- The negative pole of a lithium cell is made in two parts. This lower part takes 504 A from a copper connector and passes it to an aluminium top.
- Measure from the lid's underside, on the pole's axis. The lid is 3 mm thick with an 18 mm hole.
- The connector is laser welded to a flat face at -3.6 mm.
- The top, 16 mm across, is friction welded on at +2 mm.
- A rubber seal ring, 23 mm inside and 28 mm outside, is held at 1.6 mm thick under the lid. Everything below it is wet with electrolyte at the anode's potential.
- A plastic collar is moulded round the stem, through the lid and down inside the seal. Its lower rim must stop the pole when 1,000 N pulls it up. It also resists 6 N m of twist.
- The insulator below the lid has a 28.6 mm hole.
- Yearly need: 1,000,000.

Electrolyte reaches this part at the anode's potential, where aluminium would take up lithium. Copper does not, and it welds to the copper connector.

It is cold headed as a 16 mm stem on a 28 mm flange. The flange backs the seal across its full width. Its 2 mm thickness fills the height from the seal to the connector. At 1,000 N of pull, shear at the flange's root is 1,000 / (π x 16 x 2) = 10 MPa.

The stem is 3.6 mm long: 1.6 mm past the seal and 2 mm into the lid's hole. That puts the joint between copper and aluminium above the seal and inside the collar, where it stays dry. The joint keeps the full 201 mm², so the pull puts 5 MPa on it and the current is 504 / 201 = 2.5 A/mm².

Only the softer aluminium upsets in the friction weld, so the stem is headed to its final length. It is drawn plain, but is knurled so that the collar can hold it against twist.

The part in CadQuery (millimetres):

```python
"""Negative pole base."""

import cadquery as cq

POLE_D = 16  # as wide as the aluminium top
FLANGE_D, FLANGE_T = 28, 2
COPPER_Z = 2  # the negative pole's friction weld lies dry, inside the collar
SEAL_T = 1.6

# z = 0 is the lid's underside
flange = cq.Workplane("XY", origin=(0, 0, -SEAL_T)).circle(FLANGE_D / 2).extrude(-FLANGE_T)
pole = cq.Workplane("XY", origin=(0, 0, -SEAL_T)).circle(POLE_D / 2).extrude(SEAL_T + COPPER_Z)

result = flange.union(pole)
```
